Requirements for the handle of a drop-down oven door:

- It is fixed to a 4 mm glass pane with two holes, 214 mm to each side of centre.
- M5 screws come from behind, square to the glass, and reach 12.8 mm beyond its front face.
- Plastic stand-offs, 13 mm across, go between glass and handle. They will be shaped to the handle's back.
- A hand in an oven glove needs 30 mm behind the middle.
- A metal border on the glass begins 253 mm from the centre.
- Loads: about 25 N to open the door, and 75 N when the door is lifted off by it.
- It is always in view, beside brushed stainless steel, and handled with greasy fingers.
- 100,000 a year.

The glove needs its room only in the middle, so I bow the bar instead of standing it on long posts. Rolled to a radius of 850 mm, its back is 35 mm off the glass at the centre and only 7.4 mm at the screws. Short stand-offs then do.

It is a 30 x 12 mm flat bar of 6063-T6 with 1.5 mm corners: one extruded section, sawn, rolled, brushed to match the steel and anodised. At 472 mm overall it ends about 17 mm short of the border.

The threads are M5, tapped in a jig after rolling, because they must stand square to the glass and not to the curved bar. The screws reach 5.4 mm into the metal. The holes are 7.9 mm deep and blind, with about 4 mm left in front, so nothing shows.

The part in CadQuery (millimetres):

```python
"""Handle."""

import cadquery as cq

M5_LOCK = 1.2
GLASS = 4
HANDLE_H = 30
HANDLE_T = 12
HANDLE_R = 850
HANDLE_ARC = 32
HANDLE_OUT = 41
HANDLE_X = 214
HANDLE_EDGE = 1.5
HANDLE_SCREW_L = 20
SIDES = (-1, 1)

HANDLE_HOLE = HANDLE_SCREW_L - GLASS - 2 - M5_LOCK + 2.5  # from the glass to the hole's floor

profile = cq.Sketch().rect(HANDLE_T, HANDLE_H).vertices().fillet(HANDLE_EDGE)

handle = (
    cq.Workplane("YZ", origin=(0, -HANDLE_OUT, 0))
    .placeSketch(profile)
    .revolve(HANDLE_ARC / 2, (HANDLE_R, 0, 0), (HANDLE_R, 1, 0))
    .mirror("YZ", union=True)
)

holes = (
    cq.Workplane("XZ")
    .pushPoints([(s * HANDLE_X, 0) for s in SIDES])
    .circle(5 / 2)  # M5
    .extrude(HANDLE_HOLE)
)

result = handle.cut(holes)
```
